We need the lower half of a small gearbox on a drum-opening hand tool. Take the centre shaft's axis as datum, with x across, y to the rear and depths below the joint face.

Two gear journals run at (±18.5, -16.4) in bushes 16 mm outside and 5.5 long. The centre shaft's bush is 16 mm outside and 7.5 long, and must stand out below, because a 14 mm clip slides onto the shaft sideways 7.7 mm down. The shaft ends 11 mm down. All the bushes have flanges that lie on the joint face.

The upper housing is 94.4 mm wide at the joint. It reaches 23.2 mm behind the datum, with corners of 43.2 mm radius behind and 3 mm in front, and its hollow front (radius 351) is 27.6 mm ahead. M5 x 12 socket screws go up at (±39, -16.4) and (±26, 3.6) into threads 8 mm deep. Two 5 x 10 mm dowels sit at (±16, 12.6), half in each housing.

Each outer bush carries up to 1.3 kN. The front steadies the tool against the drum if it tips. Damp and oil; 3,000 a year.

The base closes the gearbox, carries three bushes and leans on the drum if the tool tips, so it is a shallow steel tray: an S355 forging with the joint face and bores milled, nickel-plated against the damp. It continues the upper housing's outline downward with 3.2° of draft.

It is 19 mm deep, which hides the shaft's end and its clip with 8 mm to spare and gives the drum a tall front to rest on. Underneath it is hollow, to save weight, with a rim about 4.5 mm wide at the bottom, including its 1.5 mm rounded edge. The outer bushes' bores narrow it to 2.6 mm, and the front screws' spot faces to 2 mm.

The deck that remains is 6.7 mm thick. That holds the full 5.5 mm of the outer bushes and leaves the centre one 0.8 mm proud, as the clip needs. An outer bush presses on its seat with 1,300 / (16 x 5.5) = 15 MPa.

The screw heads sit on 10 mm spot faces 5.5 mm below the joint, so 6.5 mm of each screw reaches the upper thread. The dowel holes are 0.03 mm tight, to keep the dowels in this half.

The model, in FreeCAD:

```python
"""Base. The centre shaft's axis is at x = 35.5, y = 57.4 (PINION); z runs up from the underside, with the joint face at 19."""

from math import atan2, cos, radians, sin, sqrt, tan
import FreeCAD as App
import Part
from FreeCAD import Vector

DRAFT, EDGE_R = 3.2, 1.5  # the outer sides' lean in degrees, and the bottom edge's radius
JOINT_Z = 19
TOP_Z = 35
PARTING_Z = TOP_Z - EDGE_R
CASE_X, CASE_W, CASE_FRONT, CASE_BACK = 35.5, 96, 29, 81.5
CASE_BACK_R, CASE_CORNER_R, DRUM_R = 44, 3, 350
DECK_Z, SEAT_Z, RIM_W = 12.3, 13.5, 4.5  # the base is hollow underneath
SCREW_HOLE = 5.5
SCREW_SEAT_D = 10
SCREWS = [(CASE_X + side * x, y) for side in (-1, 1) for x, y in ((39, 41), (26, 61))]
DOWEL_D = 5
DOWEL_FIT = 0.03
DOWELS = [(CASE_X + side * 16, 70) for side in (-1, 1)]
MODULE = 1.5
GEAR_TEETH = 17
PINION_TEETH = 16
GEAR_SPAN, GEAR_Y = 37, 41
GEARS = [(CASE_X + side * GEAR_SPAN / 2, GEAR_Y) for side in (-1, 1)]
PINION = (CASE_X, GEAR_Y + sqrt((MODULE * (GEAR_TEETH + PINION_TEETH) / 2) ** 2 - (GEAR_SPAN / 2) ** 2))
BUSH_D = 16


def case_plan(z, inset=0, rise=0, narrowing=0):
    """The housing's outline at height z: concave toward the drum, round behind.

    It can be moved up by rise and offset inward by narrowing, corners included.
    """
    inset += (PARTING_Z - z) * tan(radians(DRAFT)) + narrowing
    half_w = CASE_W / 2 - inset
    back = CASE_BACK - inset
    back_r = CASE_BACK_R - inset
    corner_r = CASE_CORNER_R - narrowing
    drum_y, drum_r = CASE_FRONT - DRUM_R, DRUM_R + inset

    # front corners: tangent to the side and to the drum's arc
    corner_x = half_w - corner_r
    corner_y = drum_y + sqrt((drum_r + corner_r) ** 2 - corner_x**2)
    share = drum_r / (drum_r + corner_r)
    front_x, front_y = corner_x * share, drum_y + (corner_y - drum_y) * share

    # middles of the corner and back arcs
    angle = atan2(drum_y - corner_y, -corner_x) / 2
    corner_mid_x, corner_mid_y = corner_x + corner_r * cos(angle), corner_y + corner_r * sin(angle)
    back_mid_x = half_w - back_r + back_r * sqrt(0.5)
    back_mid_y = back - back_r + back_r * sqrt(0.5)

    def point(x, y):
        return Vector(CASE_X + x, y, z + rise)

    curves = [
        Part.Arc(point(-front_x, front_y), point(0, drum_y + drum_r), point(front_x, front_y)),
        Part.Arc(point(front_x, front_y), point(corner_mid_x, corner_mid_y), point(half_w, corner_y)),
        Part.LineSegment(point(half_w, corner_y), point(half_w, back - back_r)),
        Part.Arc(point(half_w, back - back_r), point(back_mid_x, back_mid_y), point(half_w - back_r, back)),
        Part.LineSegment(point(half_w - back_r, back), point(back_r - half_w, back)),
        Part.Arc(point(back_r - half_w, back), point(-back_mid_x, back_mid_y), point(-half_w, back - back_r)),
        Part.LineSegment(point(-half_w, back - back_r), point(-half_w, corner_y)),
        Part.Arc(point(-half_w, corner_y), point(-corner_mid_x, corner_mid_y), point(-front_x, front_y)),
    ]
    return Part.Wire([curve.toShape() for curve in curves])


def tapered_block(z, height, taper, inset=0):
    """The outline at z drawn out by height, narrowing by taper degrees, with its far edge rounded."""
    narrowing = abs(height) * tan(radians(taper))
    block = Part.makeLoft([case_plan(z, inset), case_plan(z, inset, height, narrowing)], True, True)
    far_edges = [edge for edge in block.Edges if abs(edge.CenterOfMass.z - (z + height)) < 1e-3]
    return block.makeFillet(EDGE_R, far_edges)


def base_forging():
    outside = tapered_block(JOINT_Z, -JOINT_Z, DRAFT)
    hollow = tapered_block(0, DECK_Z, 5, RIM_W)
    return outside.cut(hollow)


def bores(points, diameter, height):
    return [Part.makeCylinder(diameter / 2, height, Vector(x, y, 0)) for x, y in points]


result = (
    base_forging()
    .cut(bores([*GEARS, PINION], BUSH_D, JOINT_Z))
    .cut(bores(SCREWS, SCREW_HOLE, JOINT_Z))
    .cut(bores(SCREWS, SCREW_SEAT_D, SEAT_Z))
    .cut(bores(DOWELS, DOWEL_D - DOWEL_FIT, JOINT_Z))
)
Part.show(result)
```
